- Lifts one corner of an 82 g toy quadcopter, turning anticlockwise seen from above.
- Datum: the face that it stands on, z up along the rotor's axis.
- It sits on a stem 7.8 mm high, 3.64 mm across at the foot and 3.48 mm at the top. From z 3.6 up the stem has a flat about 1.4 mm from the axis.
- A 1.4 × 5 mm cross-head screw goes into the stem's top; its head is 2.7 mm across and 1.2 mm high. Users change propellers themselves.
- The next rotor's axis is 99 mm away, with a propeller of equal size. Nothing fixed within 43 mm of the axis stands above z 3.
- Lift: 20 g at 7,400 rpm, about 37 g at 10,000 rpm. A blocked rotor sees 6.7 mN·m.
- It hits walls and furniture.
- The arms it belongs on carry two raised bars.
- 100,000 a year.

Polypropylene bends where a stiffer plastic would snap, and injection moulding gives the twisted blades at no extra cost per piece.

Two blades make a diameter of 85 mm, which leaves 14 mm between neighbouring tips. The blade angle falls from 24° at 10 mm radius to 21° near the tip, and the chord from 14 to 8.6 mm. Thickness falls from 1 to 0.75 mm, with the section cambered and its leading edge round. The lowest blade edge stays above z 4, clear of everything beneath.

The hub is 11.5 mm high and follows the stem with 0.03 mm of clearance. Its flat takes the torque, so the screw only holds the hub down. The screw clamps a 1 mm floor, with 4 mm left for its thread, and its head lies in a recess.

Two bars, 0.25 mm high, on each blade's root match those on the arm.

The model, in CadQuery:

```python
"""Propeller CCW."""

import math
import cadquery as cq

DRAFT = 0.6
STEM_R, STEM_L, STEM_FLAT, FLAT_Z = 1.8, 7.8, 1.4, 3.6
HUB_R, HUB_TOP, HUB_FLOOR = 2.9, 11.5, 1
BLADE_ROWS = [(2.2, (2.4, 9.7), (-2.2, 8), 0.2, 1.5), (3.8, (3.7, 10), (-3.6, 7.3), 0.5, 1.3), (10, (3.8, 10.1), (-9, 4.4), 1, 1), (40.8, (3.5, 10.2), (-4.5, 7.1), 0.45, 0.75)]
BLADE_TIP_R, BLADE_EDGES = 1.7, (0.6, 0.45)  # thickness at the leading and the trailing edge
HAND_BARS = {True: 1, False: 2}
BAR = (0.7, 2.4, 0.25)
BAR_PITCH = 1.7
BLADE_BAR_R = 6
SCREW_D = 1.4


def slope(angle):
    return math.tan(math.radians(angle))


def turned(profile):
    """A solid of revolution about z from points (r, z)."""
    return cq.Workplane("XZ").polyline(profile).close().revolve(360, (0, 0, 0), (0, 1, 0))


def post(r, tip, root, draft=DRAFT):
    """A round boss or pin of radius r at its tip, with draft toward its root."""
    return turned([(0, tip), (r, tip), (r + abs(root - tip) * slope(draft), root), (0, root)])


def rib(x, y, tip, root):
    """A rib over the ranges x and y at its tip, with draft toward its root."""
    grow = 2 * abs(root - tip) * slope(DRAFT)
    plane = cq.Plane((sum(x) / 2, sum(y) / 2, root), (1, 0, 0), (0, 0, tip - root))
    return (
        cq.Workplane(plane)
        .rect(abs(x[1] - x[0]) + grow, abs(y[1] - y[0]) + grow)
        .extrude(abs(root - tip), taper=DRAFT)
    )


def about(middle, width):
    return middle - width / 2, middle + width / 2


def hand_bars(clockwise, r, z):
    """The bars that tell a rotor's hand, along x from r, over the range z."""
    return [rib(about(r + k * BAR_PITCH, BAR[0]), about(0, BAR[1]), *z) for k in range(HAND_BARS[clockwise])]


def keyed_stem(grow):
    """The stem that carries the propeller, with the flat that drives it."""
    return post(STEM_R - 0.06 + grow, STEM_L, -0.5).cut(
        rib((STEM_FLAT + 0.05 + grow, 3), (-3, 3), FLAT_Z + 4 * grow, STEM_L + 1)
    )


def camber_point(row, share):
    """A point (y, z) on a blade section's mean line; share runs from the leading to the trailing edge."""
    _, lead, trail, camber, _ = row
    return lead[0] + (trail[0] - lead[0]) * share, lead[1] + (trail[1] - lead[1]) * share + 4 * camber * share * (1 - share)


def blade_section(row, trim=0, beyond=0):
    """A cambered section with a round leading edge; trim shortens it at both edges."""
    share, thick, (lead, trail) = trim / (row[1][0] - row[2][0]), row[4], (edge / 2 for edge in BLADE_EDGES)
    (y0, z0), (y1, z1), (y2, z2) = (camber_point(row, s) for s in (share, 0.45, 1 - share))
    return (
        cq.Workplane("YZ", origin=(row[0] + beyond, 0, 0))
        .moveTo(y0, z0 - lead)
        .threePointArc((y1, z1 - thick / 2), (y2, z2 - trail))
        .lineTo(y2, z2 + trail)
        .threePointArc((y1, z1 + thick / 2), (y0, z0 + lead))
        .threePointArc((y0 + 0.75 * lead, z0), (y0, z0 - lead))
        .close()
        .val()
    )


def propeller(clockwise):
    """Both hands are built anticlockwise, seen from above; they differ in their bars."""
    tip_sections = [
        blade_section(BLADE_ROWS[-1], BLADE_TIP_R * (1 - math.cos(turn)), BLADE_TIP_R * math.sin(turn))
        for turn in map(math.radians, (0, 25, 50, 75))
    ]
    blade = cq.Workplane(obj=cq.Solid.makeLoft([blade_section(row) for row in BLADE_ROWS], True))
    blade = blade.union(cq.Workplane(obj=cq.Solid.makeLoft(tip_sections)))

    raised = blade.translate((0, 0, BAR[2]))
    for bar in hand_bars(clockwise, BLADE_BAR_R, (HUB_TOP, 0)):
        blade = blade.union(bar.translate((0, BAR[1] / 2, 0)).intersect(raised))

    return (
        turned([(0, 0), (HUB_R, 0), (HUB_R + 0.08, 6.9), (3.6, 7.5), (3.6, 10.1), (HUB_R, 10.8), (HUB_R - 0.05, HUB_TOP), (0, HUB_TOP)])
        .union(blade)
        .union(blade.rotate((0, 0, 0), (0, 0, 1), 180))
        .cut(keyed_stem(0.03))
        .cut(post(2, STEM_L + HUB_FLOOR, HUB_TOP + 1))
        .cut(post(SCREW_D / 2 + 0.08, STEM_L, HUB_TOP))
    )


result = propeller(False)
```
